A thruster mount is strapped against a horizontal pipe of an underwater vehicle. A knock can roll it round the pipe. This part stops that; two share the load of each mount, and four are needed a year.

- Pipe: ABS, 26.7 mm outside, sealed. It is the vehicle's float and must not be pierced.
- Mount: a printed block, 22 mm wide across the pipe's axis and centred on it. It has about 20 mm of solid material beyond the pipe's surface, and gets a pocket to suit this part.
- The two parts sit 33 mm either side of the mount's middle, with 14 mm of pipe free for each.
- Knock: 50 N, acting 70 mm from the pipe's axis.
- Pool water, 5 m.

The pipe can't take a screw, so the key is solvent-welded to it. That calls for ABS, the pipe's own plastic. The underside is hollowed to the pipe's radius of 13.35 mm to give the cement full contact.

The knock makes 50 x 70 = 3,500 N mm. Two keys, loaded about 16 mm from the pipe's axis, take 110 N each. A key 8 mm wide and 12 mm long has 98 mm² of weld, so the shear is 1.1 MPa. The force acts about 2.65 mm above the weld, so it also tips the key: 110 x 2.65 = 290 N mm on a section of 12 x 8²/6 = 128 mm³ pulls one edge of the weld with 2.3 MPa, twice the shear. ABS itself bears about 40 MPa, so a weld with a tenth of that strength still holds.

It stands 5 mm off the pipe at its middle, enough flank for the pocket to bear on. Chamfers of 0.8 mm on the outer edges lead it into the pocket.

It is printed on end. The layers then lie across the pipe, and the sideways force runs along them instead of peeling them apart.

CAD program (CadQuery, mm):

```python
"""Rail key. Solvent-welded to the pipe (the rail), whose axis is z, with the mount's pocket as its jig. It stands out toward -x."""

import cadquery as cq

PIPE_D = 26.7
PIPE_R = PIPE_D / 2
RAIL_KEY_L = 12
RAIL_KEY_W = 8
RAIL_KEY_H = 5

pipe = cq.Workplane("XY").circle(PIPE_R).extrude(RAIL_KEY_L, both=True)

result = (
    cq.Workplane("XY", origin=(-(PIPE_R + RAIL_KEY_H), 0, 0))
    .box(PIPE_R + RAIL_KEY_H, RAIL_KEY_W, RAIL_KEY_L, centered=(False, True, True))
    .faces("<X")
    .edges("|Z")
    .chamfer(0.8)
    .cut(pipe)
)
```
